Between the two gear stages of a robot joint runs a short shaft, driven by a pressed-on wheel and driving a 102-tooth gear of module 0.5, 20°, shift −0.5, at 29.75 mm centres and 6:1. Measured along the shaft from its lower end, a 5 × 13 × 4 mm ball bearing already in the housing occupies 0 to 4 mm, the driven gear set 4.5 to 18 mm, a loose ring of Ø7.5 bore and 2.5 mm width follows from 20 mm, the 3.5 mm wide wheel of Ø6.5 bore starts at 22.6 mm, and a second such bearing sits at 26.7 to 30.7 mm. The joint's peak is 7 N m plus 4.2 N m of spring preload, in grease; the shaft enters the first bearing and the mesh endwise, and 300 are made yearly.

Teeth and shaft are one piece of 16MnCr5, which saves a joint between them: turned, hobbed, case-hardened, then ground on the seats.

The 17 teeth are shifted +0.5 to match the gear, which makes them Ø10 over the tips and Ø7.75 at the root. They run 15.5 mm, past the whole gear set. The seats beside them, Ø7 and Ø7.47, lie below the root, so the hob runs out freely. The teeth's leading end is chamfered 0.5 mm to slide into mesh.

The lower journal is Ø4.98 and slides into its bearing, to be bonded there. The upper one is Ø5.008, a press fit. The loose ring turns on Ø7.47 with 0.1 mm of float. The wheel presses onto Ø6.52.

Peak and preload push the teeth with about 466 N. Between the bearings that bends the shaft with 3.1 N m, or 67 MPa at the root diameter.

CAD program (CadQuery, mm):

```python
"""Layshaft."""

import math
import cadquery as cq

LEAD_IN, SMALL_LEAD_IN = 0.5, 0.3
PILOT_PLAY = 0.03
PRESS, SLIP, RING_PRESS = 0.02, 0.02, 0.008
MODULE, BACKLASH = 0.5, 0.05  # off each gear
LAYSHAFT_TEETH = 17
SECOND_SHIFT = 0.5  # modules, out on the small gear and in on the large: with the springs' load the flanks bear 1060 MPa at the joint's rated 4 N m, 1240 at its peak
SCISSOR_FLOAT = 0.1
BALL_D = 5
BALL_W = 4
SEAT_WALL, CASE_ROOM = 7, 23
COLLAR_D = 7
COLLAR_L = 0.5
LAYSHAFT_FACE = 15.5
WHEEL_SEAT_D = 6.5
END_FLOAT = 0.3
WHEEL_RING_T = 2.5
WHEEL_RING_BORE = 7.5
WHEEL_RING_AT = SEAT_WALL + COLLAR_L + LAYSHAFT_FACE + SCISSOR_FLOAT
WHEEL_AT = WHEEL_RING_AT + WHEEL_RING_T
TIP_D = MODULE * (LAYSHAFT_TEETH + 2 + 2 * SECOND_SHIFT)


def polar(r, angle):
    return (r * math.cos(math.radians(angle)), r * math.sin(math.radians(angle)))


def turned(points):
    """A turned piece, from the (diameter, z) points of half its section."""
    return cq.Workplane("XZ").polyline([(d / 2, z) for d, z in points]).close().revolve(360, (0, 0), (0, 1))


def gear_outline(workplane, teeth):
    """20 degree involute teeth, the first one on +x."""
    pitch_r, tip_r, pressure = MODULE * teeth / 2, TIP_D / 2, math.radians(20)
    base_r, root_r = pitch_r * math.cos(pressure), tip_r - 2.25 * MODULE
    thickness = MODULE * (math.pi / 2 + 2 * SECOND_SHIFT * math.tan(pressure)) - BACKLASH
    involute = lambda r: math.tan(math.acos(base_r / r)) - math.acos(base_r / r)
    half = lambda r: math.degrees(thickness / (2 * pitch_r) + involute(pitch_r) - involute(max(r, base_r)))
    middle_r = (base_r + tip_r) / 2
    outline = workplane.moveTo(*polar(root_r, -half(root_r)))
    for k in range(teeth):
        mid, after = k * 360 / teeth, (k + 1) * 360 / teeth
        outline = (
            outline.lineTo(*polar(base_r, mid - half(base_r)))
            .threePointArc(polar(middle_r, mid - half(middle_r)), polar(tip_r, mid - half(tip_r)))
            .lineTo(*polar(tip_r, mid + half(tip_r)))
            .threePointArc(polar(middle_r, mid + half(middle_r)), polar(base_r, mid + half(base_r)))
            .lineTo(*polar(root_r, mid + half(root_r)))
            .lineTo(*polar(root_r, after - half(root_r)))
        )
    return outline.close()


def tooth_lead_in(z):
    """Chamfers the ends of teeth that slide into mesh."""
    c = LEAD_IN
    return turned([(TIP_D - 2 * c, z), (TIP_D + 2 * c, z), (TIP_D + 2 * c, z + 2 * c)])


def layshaft_profile():
    """From the lower end, whose journal slides into its 695 and is bonded; the other is m5."""
    slip, journal, fit, run = BALL_D - SLIP, BALL_D + RING_PRESS, WHEEL_SEAT_D + PRESS, WHEEL_RING_BORE - PILOT_PLAY
    teeth, c = BALL_W + COLLAR_L, SMALL_LEAD_IN
    ring, wheel, shoulder = teeth + LAYSHAFT_FACE, WHEEL_AT - SEAT_WALL + BALL_W, BALL_W + CASE_ROOM - END_FLOAT
    end = shoulder + BALL_W
    return [(0, 0), (slip - 2 * c, 0), (slip, c), (slip, BALL_W), (COLLAR_D, BALL_W), (COLLAR_D, teeth),
            (run, ring), (run, wheel), (fit, wheel), (fit, shoulder - c), (fit - 2 * c, shoulder), (journal, shoulder), (journal, end - c), (journal - 2 * c, end), (0, end)]


gear = gear_outline(cq.Workplane("XY", origin=(0, 0, BALL_W + COLLAR_L)), LAYSHAFT_TEETH).extrude(LAYSHAFT_FACE)
shaft = turned(layshaft_profile()).union(gear).cut(tooth_lead_in(BALL_W + COLLAR_L))

result = shaft
```
